- Keeps a pair of batteries in place on the flat base plate of a barn robot.
- Batteries: two, each 168 mm wide, 258 mm long and 20 kg, side by side with a 16 mm gap. They have square lower edges and are lifted in and out from above.
- Datum: the middle of the pair, on the base plate.
- In the gap, 55 mm ahead of the datum and 55 mm behind it, the base plate has M8 threads. Rods stand in them and hold a clamp over the batteries.
- Room: frame plates 270 mm to either side; motors 150 mm ahead; the next pair's tray 133 mm behind.
- Load: 400 N sideways in any direction, as in a hard stop.
- Damp air and feed juice; water must not stand under the batteries.
- 250 a year.

The base plate carries the weight, so the tray only has to stop the batteries from sliding. A floor with four low lips does that, laser-cut and folded from 1.9 mm stainless 304, which stands damp and juice without a coat.

Outside it measures 360 × 266 mm. That leaves 2.1 mm on every side of the pair, just more than the 1.9 mm inside radius of the folds, so the batteries' square edges sit flat on the floor.

The lips are 25 mm high: enough to hold, and low enough to lift over. If all 400 N act at the top of a short lip, its 250 mm fold bears 400 × 25/150 mm³ = 67 MPa.

The lips stop short of each other, and water runs out at the open corners. Two 9 mm holes let the M8 rods through, and a nut on each can hold the tray down. The rear lip just meets the next tray; on its rods this one can shift 0.5 mm forward, which takes up as much error in the folds.

CAD program (build123d, mm):

```python
"""Front tray."""

import math
from itertools import combinations
from build123d import *

SKIN = 1.9
CLEAR = {3: 3.4, 4: 4.5, 5: 5.5, 6: 6.6, 8: 9, 10: 11, 12: 13.5}
BATTERY = (258, 168, 210)
BATTERY_GAP = 16
FRONT_PAIR_Y = -114
REAR_PAIR_Y = 107
ROD_SPAN = 110
SIDES = (1, -1)  # left, right


def at_x(x, way=1):
    return Plane((x, 0, 0), z_dir=(way, 0, 0))


def at_y(y, way=1):
    return Plane((0, y, 0), z_dir=(0, way, 0))


def at_z(z, way=1):
    return Plane((0, 0, z), (1, 0, 0), (0, 0, way))


def meet(a, b, c):
    """The corner of three planes."""
    n, (p, q, r) = [f.z_dir for f in (a, b, c)], [f.z_dir.dot(f.origin) for f in (a, b, c)]
    return (n[1].cross(n[2]) * p + n[2].cross(n[0]) * q + n[0].cross(n[1]) * r) / n[0].dot(n[1].cross(n[2]))


def wall(face, *bounds):
    """One flat of a folded piece: its outer face, and the planes that bound it, in their order."""
    return face, [meet(face, bounds[k - 1], bounds[k]) for k in range(len(bounds))]


def trimmed(corners, origin, way):
    """What is left of a polygon beyond a line."""
    kept = []
    for a, b in zip(corners, corners[1:] + corners[:1]):
        da, db = (a - origin).dot(way), (b - origin).dot(way)
        if da > -1e-6:
            kept.append(a)
        if da * db < 0 and min(abs(da), abs(db)) > 1e-6:
            kept.append(a + (b - a) * (da / (da - db)))
    return kept


def folded(walls, t, radius, relief=3):
    """Sheet of thickness t behind the walls, with a bend wherever two share an edge, and a relief where bends meet."""
    outlines, bends = [list(corners) for _, corners in walls], []
    on = lambda p, origin, way: abs((p - origin).dot(way)) < 1e-4
    for pair in combinations(range(len(walls)), 2):
        a, b = (walls[k][0] for k in pair)
        if a.z_dir.cross(b.z_dir).length < 1e-3:
            continue
        along = a.z_dir.cross(b.z_dir).normalized()
        ends = [[p for p in walls[k][1] if on(p, other.origin, other.z_dir)] for k, other in zip(pair, (b, a))]
        runs = [[p.dot(along) for p in end] for end in ends]
        if min(map(len, ends)) < 2 or min(map(max, runs)) - max(map(min, runs)) < 1:
            continue
        root, angle = ends[0][0], a.z_dir.get_angle(b.z_dir)
        ways = [walls[k][0].z_dir.cross(along) for k in pair]
        ways = [way if sum((p - root).dot(way) for p in walls[k][1]) > 0 else -way for k, way in zip(pair, ways)]
        reach = radius + t if ways[1].dot(a.z_dir) < 0 else -radius  # from the outer face in to the bend's axis
        lines = {k: (root + way * abs(reach) * math.tan(math.radians(angle / 2)), way) for k, way in zip(pair, ways)}
        for k in pair:
            outlines[k] = trimmed(outlines[k], *lines[k])
        bends.append((lines, along, angle, reach))
    flats = []
    for k, corners in enumerate(outlines):
        flats.append([])
        for before, p, after in zip(corners[-1:] + corners[:-1], corners, corners[1:] + corners[:1]):
            crowded = sum(k in lines and on(p, *lines[k]) for lines, *_ in bends) > 1
            flats[k] += [p + (q - p).normalized() * relief for q in (before, after)] if crowded else [p]
    solids = [Solid.extrude(Face(Wire.make_polygon(flat)), face.z_dir * -t) for flat, (face, _) in zip(flats, walls)]
    for lines, along, angle, reach in bends:
        runs = [[p.dot(along) for p in flats[k] if on(p, *lines[k])] for k in lines]
        first = next(iter(lines))
        origin, normal = lines[first][0], walls[first][0].z_dir
        p, q = (origin + along * (s - origin.dot(along)) for s in (max(map(min, runs)), min(map(max, runs))))
        solids.append(Solid.revolve(Face(Wire.make_polygon([p, q, q - normal * t, p - normal * t])), angle, Axis(p - normal * reach, along)))
    return solids[0].fuse(*solids[1:], tol=1e-5).clean()


def pierce(places, d, depth=8):
    """Round holes in the piece that is being built, square to each place."""
    with Locations(*places):
        Cylinder(d / 2, 2 * depth, mode=Mode.SUBTRACT)


PAIRS = [(FRONT_PAIR_Y, 2 * BATTERY[1] + BATTERY_GAP, BATTERY[0]), (REAR_PAIR_Y, 2 * BATTERY[0] + BATTERY_GAP, BATTERY[1])]  # middle, width, length
TRAY_ROOM = 4 * SKIN + 0.4
wide = PAIRS[0][1] + TRAY_ROOM
long = PAIRS[0][2] + TRAY_ROOM
lip = 25
t = SKIN
rods = [(0, side * ROD_SPAN / 2) for side in SIDES]
ends = True

floor = at_z(0, -1)
sides = [at_y(-long / 2, -1), at_x(wide / 2), at_y(long / 2), at_x(-wide / 2, -1)]
lips = [wall(sides[k], floor, sides[k - 1].offset(-ends * (t + 1)), at_z(lip), sides[(k + 1) % 4].offset(-ends * (t + 1))) for k in range(0, 4, 1 if ends else 2)]
with BuildPart() as tray:
    add(folded([wall(floor, *sides), *lips], t, t))
    pierce([Pos(p) for p in rods], CLEAR[8])

result = tray.part
```
